At the back of a robot's turning gearbox, this bracket holds the tail of a spring cylinder, which rocks through about 20° on two 30 mm pins and pushes them rearward with up to 17 kN in all. The pins' axis lies 152 mm behind a flat vertical face, 190 mm wide and 76 mm high, with four M16 threads, 124 mm apart across and 36 mm apart in height, the lower pair 163 mm and the face's lower edge 183 mm below the pins. The cylinder's head is 192 mm wide and needs free space between the pins' supports. A stop pin that limits the robot's turning also hangs from the bracket: its 36 mm shank, 42 mm long, enters from below, 32 mm behind the face and, seen from behind, 30 mm to the right of the cylinder's centre plane; the pin's shoulder bears on the bracket 187 mm below the pins' axis. The air is dusty and oily; 600 a year.

The push acts well above the screws and tries to peel the bracket's top off the face. Taken about the face's lower edge, 17 kN at 183 mm puts about 25 kN on each upper M16. A class 12.9 screw is tightened to about 130 kN, so the joint stays closed.

Ductile iron, sand cast, makes a fork in one piece: a crossbar 64 mm thick against the face, and two lugs. The lugs stand 196 mm apart, which leaves 2 mm each side of the head. Each is 28 mm thick, so its pin bore bears 8,500 / (30 × 28) = 10 MPa on average. The pins reach inward into 15 mm bushes in the head, though, so the push acts 23.5 mm from the lug's middle and adds 6 × 8,500 × 23.5 / (30 × 28²) = 51 MPa at the bore's inner edge. Ductile iron, which yields at 250 MPa or more, bears these 61 MPa easily.

The thick crossbar also gives the stop pin a seat 43 mm deep from below, with a counterbored M8 hole above it for the retaining screw. The face, the pin bores, the stop pin's seat and the screw holes are machined; the rest stays as cast.

The part in CadQuery (millimetres):

```python
"""Balancer bracket.

x runs forward, y to the left and z up from the point where the robot's turning axis meets the floor.
The pins' axis lies at x = -475, z = 540, the cylinder's centre plane at y = 30 and the face at x = -323.
"""

import cadquery as cq

LEAD_IN = 0.5
CAP_SCREW = {3: (5.5, 2.5, 3.4, 6.5), 5: (8.5, 4, 5.5, 9.5), 6: (10, 5, 6.6, 11), 8: (13, 6, 9, 15),
             10: (16, 8, 11, 18), 12: (18, 10, 13.5, 20), 16: (24, 14, 17.5, 26)}  # ISO 4762, class 12.9: head, key, hole, counterbore
STOP_PIN_X = -355
SHELF_Z = 353
PIVOT = (-475, 540)
BALANCER_Y = 30
LUG_SIDE = [(-514, 554), (-514, 512), (-496, 410), (-439, 367), (-376, 396), (-376, 473), (-453, 572), (-496, 572)]
LUG_IN, LUG_OUT, BRACKET_REAR, BRACKET_BAR, BRACKET_TOP, BRACKET_FACE = 98, 126, -488, -387, 438, -323
BRACKET_GUSSET = [(-357, BRACKET_TOP), (BRACKET_FACE, BRACKET_TOP), (BRACKET_FACE, 387)]
BRACKET_SCREWS = [(BALANCER_Y + y, z) for y in (-62, 62) for z in (377, 413)]

TRUNNION_D = 30
STOP_SHANK_D, STOP_SHANK_LONG = 36, 42


def bracket_casting():
    height = BRACKET_TOP - SHELF_Z
    body = (
        cq.Workplane("XY", origin=(BRACKET_REAR, BALANCER_Y, SHELF_Z))
        .box(BRACKET_FACE - BRACKET_REAR, 2 * (LUG_OUT - 8), height, centered=(False, True, False))
    )
    pocket = (
        cq.Workplane("XY", origin=(BRACKET_BAR - 100, BALANCER_Y, SHELF_Z))
        .rect(200, 2 * LUG_IN)
        .extrude(height)
        .edges("|Z")
        .fillet(12)
    )
    lug = (
        cq.Workplane("XZ", origin=(0, BALANCER_Y - LUG_IN, 0))
        .polyline(LUG_SIDE)
        .close()
        .extrude(LUG_OUT - LUG_IN, taper=2)
    )
    gusset = (
        cq.Workplane("XZ", origin=(0, BALANCER_Y - LUG_OUT + 8, 0))
        .polyline(BRACKET_GUSSET)
        .close()
        .extrude(8)
    )
    return body.cut(pocket).union(lug).union(lug.mirror("XZ", (0, BALANCER_Y, 0))).union(gusset)


piece = bracket_casting()

# Clearance holes for the bracket's screws, counterbored through what stands above
_, _, hole, counterbore = CAP_SCREW[16]
bar = cq.Workplane("YZ", origin=(BRACKET_BAR, 0, 0)).pushPoints(BRACKET_SCREWS)
piece = piece.cut(bar.circle(hole / 2).extrude(BRACKET_FACE - BRACKET_BAR))
piece = piece.cut(bar.circle(counterbore / 2).extrude(2))

# The stop pin's screw and seat
_, _, hole, counterbore = CAP_SCREW[8]
top = cq.Workplane("XY", origin=(STOP_PIN_X, 0, BRACKET_TOP))
shelf = cq.Workplane("XY", origin=(STOP_PIN_X, 0, SHELF_Z))
piece = (
    piece
    .cut(top.circle(hole / 2).extrude(SHELF_Z - BRACKET_TOP))
    .cut(top.circle(counterbore / 2).extrude(-9))
    .cut(shelf.circle(STOP_SHANK_D / 2).extrude(STOP_SHANK_LONG + 1))
)
piece = piece.faces("<Z").edges(cq.selectors.RadiusNthSelector(-1)).chamfer(LEAD_IN)

# The trunnions' seats in the lugs
trunnions = (
    cq.Workplane("XZ", origin=(PIVOT[0], BALANCER_Y + LUG_OUT, PIVOT[1]))
    .circle(TRUNNION_D / 2)
    .extrude(2 * LUG_OUT)
)
piece = piece.cut(trunnions)
piece = piece.faces("<Y").edges("%CIRCLE").chamfer(LEAD_IN)
piece = piece.faces(">Y").edges("%CIRCLE").chamfer(LEAD_IN)

result = piece
```
